- Swivelling holder of a floor robot's front roller. The owner pulls the roller out by hand to clear hair.
- Datum: the swivel axis and the floor.
- Well in the chassis: 22.4 mm in radius at its roof, which is at 32 mm and has a 4.4 mm hole on the axis.
- Stem: 4.0 mm steel, fixed in this piece; its head, 6.4 mm across and 1.4 mm thick, bears upward at 24.4 mm. Two sprung fingers in the chassis hold its upper end, and let it go at a pull of 15 to 30 N.
- Roller: 22 mm across, 22 mm long over its hubs, on a 3 x 28 mm steel pin. The pin's axis is 8.4 mm from the swivel axis and 11 mm up.
- A sensor in the roof, 11 mm from the axis toward the roller and 4 mm aside, must see the roller.
- Load up to 10 N, upward from the roller.
- Keep 6 mm clear of the floor. Hair, grit and damp.
- 50,000 a year.

The roller has to come out without tools, yet stay in over bumps. So its pin snaps into slit jaws, and the whole holder is moulded in ABS, which is springy enough.

The pin seats in a 3.04 mm bore behind a 2.5 mm throat, so each jaw gives way by 0.25 mm. A jaw is 2.5 mm thick and free for 8 mm above the pin: 1.5 x 2.5 x 0.25 / 8² = 1.5% strain, which ABS takes repeatedly. The pull to free it needs a test: about 20 N is meant, and as the stem lets go at 15 to 30 N, the whole holder may come out first. The roller is then pulled from it in the hand.

A box with 1.8 mm walls surrounds the roller and leaves about 0.2 mm at each hub. Round it a cup of 21.6 mm radius fills the well with 0.8 mm to spare, and its rounded underside stays 6.6 mm off the floor.

The stem presses into a 3.96 mm bore in a 9 mm boss. The boss's top bears on the well's roof, so the upward thrust goes into the chassis there. But the roller stands outside the boss and tips the holder, and the stem takes that couple: at most 10 N x 8.4 mm = 84 N mm. That is 84 / 6.28 = 13 MPa in the 4 mm steel, and 6 x 84 / (4 x 5.6²) = 4 MPa on the bore's 5.6 mm land, which both bear. A 19 x 6 mm window in the box's roof lets the sensor see the roller.

The part in CadQuery (millimetres):

```python
"""Caster cup. The origin is where the swivel axis meets the floor; the nose lies toward -y and the left is +x. The roller is drawn turned to the nose."""

import cadquery as cq

RIB = 1.6
THIN = 1.8
DRAFT = 1
DEEP_DRAFT = 0.6
CASTER_AT = (0, -106)
CASTER_ROOF_Z = 32
STEM_D = 4
CUP_R, TRAIL, ROLLER_R, ROLLER_W, ROLLER_PIN_D, ROLLER_PIN_L = 21.6, 8.4, 11, 19, 3, 28
CASTER_EYE = (4, -95)  # the sensor; it and CASTER_AT, the swivel axis, count from the robot's middle, and the roller trails toward +y under it


def outline(*corners):
    """A polygon; a third number rounds that corner."""
    points = [corner[:2] for corner in corners]
    shape = cq.Sketch().polygon(points + points[:1])
    for x, y, radius in (corner for corner in corners if len(corner) == 3):
        shape = shape.vertices(cq.NearestToPointSelector((x, y, 0))).fillet(radius).reset()
    return shape


def spin(profile):
    """Revolves a profile in radius and height, drawn toward the nose."""
    plane = cq.Plane(origin=(0, 0, 0), xDir=(0, -1, 0), normal=(-1, 0, 0))
    return cq.Workplane(plane).placeSketch(profile).revolve(360, (0, 0, 0), (0, 1, 0))


def rounded_block(y, width, length, radius, within, root, tip, draft=DRAFT):
    """A rounded rectangle kept within a circle about the swivel axis; it narrows by its draft from root to tip."""
    block = (
        cq.Workplane("XY", origin=(0, y, root))
        .placeSketch(cq.Sketch().rect(width, length).vertices().fillet(radius))
        .extrude(tip - root, taper=draft)
    )
    return block.intersect(cq.Workplane("XY", origin=(0, 0, root)).circle(within).extrude(tip - root, taper=draft))


def shaft_seat(d, low, middle, high):
    """A bore with a plain land each side of where its two core pins meet, and a lead-in at both ends."""
    r = d / 2
    return spin(outline((0, low), (r + 0.19, low), (r + 0.13, middle - 3.2), (r, middle - 2.8), (r, middle + 2.8), (r + 0.13, middle + 3.2), (r + 0.19, high), (0, high)))


CUP_Z, CUP_ROOF = 6.6, 2 * ROLLER_R + 2.4
RECESS_W, RECESS_L, RECESS_Z, RECESS_BACK = 35, 26, 8.8, 11.6
JAW_W, JAW_ROOT_Z, SLIT = 6.2, 19, 1.2  # the jaws are meant to let the roller go at about 20 N


def roller_pocket(wall, within, root, tip):
    return rounded_block(-TRAIL, ROLLER_W + 3.6 + 2 * wall, 2 * (ROLLER_R + 1.2 + wall), 3 + wall, within, root, tip, DEEP_DRAFT)


def recess(wall, root, tip):
    return rounded_block(-TRAIL + 0.5, RECESS_W + 2 * wall, RECESS_L + 2 * wall, 10 + wall, CUP_R - 2.4 + wall, root, tip)


backing = recess(1.5, CUP_Z, RECESS_BACK).intersect(
    spin(outline((0, CUP_Z + 0.8), (12.8, CUP_Z + 0.8, 29), (CUP_R - 1, CUP_Z + 3.7), (CUP_R - 1, CUP_ROOF), (0, CUP_ROOF)))
)

cup = spin(outline((0, CUP_Z), (13, CUP_Z, 30), (CUP_R - 0.2, CUP_Z + 3.2, 2.5), (CUP_R, CUP_ROOF), (CUP_R - THIN, CUP_ROOF), (CUP_R - THIN - 0.2, CUP_Z + 4.3, 1), (12.7, CUP_Z + 1.6, 28), (0, CUP_Z + 1.6)))
cup = cup.union(backing).cut(recess(0, CUP_Z - 1, RECESS_Z))

jaw_window = (
    cq.Workplane("XY", origin=(0, -TRAIL, ROLLER_R + 1))
    .rect(ROLLER_PIN_L + 0.8, JAW_W + 2 * SLIT)
    .extrude(CUP_Z - (ROLLER_R + 1), taper=DRAFT)
)
jaws = (
    cq.Workplane("XY", origin=(0, -TRAIL, RECESS_Z))
    .rect(ROLLER_W + 3.6 + 2 * THIN, JAW_W + 2 * SLIT)
    .extrude(CUP_Z + 3.4 - RECESS_Z)
)
roller_box = roller_pocket(THIN, CUP_R - 1.1, CUP_Z + 3.4, CUP_ROOF + RIB)
stem_post = cq.Workplane("XY", origin=(0, 0, CUP_ROOF + 1)).circle(9 / 2).extrude(CASTER_ROOF_Z - 0.05 - (CUP_ROOF + 1), taper=DRAFT)
cup = cup.cut(jaw_window).union(jaws).union(roller_box).union(stem_post)
cup = cup.cut(roller_pocket(0, CUP_R - 1.6, CUP_Z - 1, CUP_ROOF))

# Slits part each side wall into two jaws; the roller's pin snaps past their throat
throat = ROLLER_PIN_D / 2 - 0.25
side = cq.Workplane("YZ", origin=(0, -TRAIL, 0))
pin_seat = side.center(0, ROLLER_R).circle(ROLLER_PIN_D / 2 + 0.02).extrude(ROLLER_PIN_L / 2 - 0.3, both=True)
pin_entry = (
    cq.Workplane("YZ", origin=(0, -TRAIL, 0))
    .polyline([
        (-2.2, RECESS_Z - 0.4), (2.2, RECESS_Z - 0.4), (throat, ROLLER_R - 1.2),
        (throat, ROLLER_R), (-throat, ROLLER_R), (-throat, ROLLER_R - 1.2),
    ])
    .close()
    .extrude(ROLLER_PIN_L / 2 - 0.3, both=True)
)
slits = (
    cq.Workplane("XY", origin=(0, -TRAIL, CUP_Z))
    .rarray(1, (JAW_W + SLIT) / 2, 1, 3)
    .rect(ROLLER_PIN_L - 0.6, SLIT)
    .extrude(JAW_ROOT_Z - CUP_Z, taper=DEEP_DRAFT)
)
cup = cup.cut(pin_seat.union(pin_entry)).cut(slits)

eye_window = (
    cq.Workplane("XY", origin=(0, CASTER_AT[1] - CASTER_EYE[1], CUP_ROOF))
    .rect(ROLLER_W, 6)
    .extrude(RIB)
    .edges("|Z")
    .fillet(1)
)
cup = cup.cut(eye_window)  # the sensor sees the roller
cup = cup.cut(shaft_seat(STEM_D - 0.04, CUP_ROOF, (CUP_ROOF + CASTER_ROOF_Z) / 2, CASTER_ROOF_Z))

result = cup
```
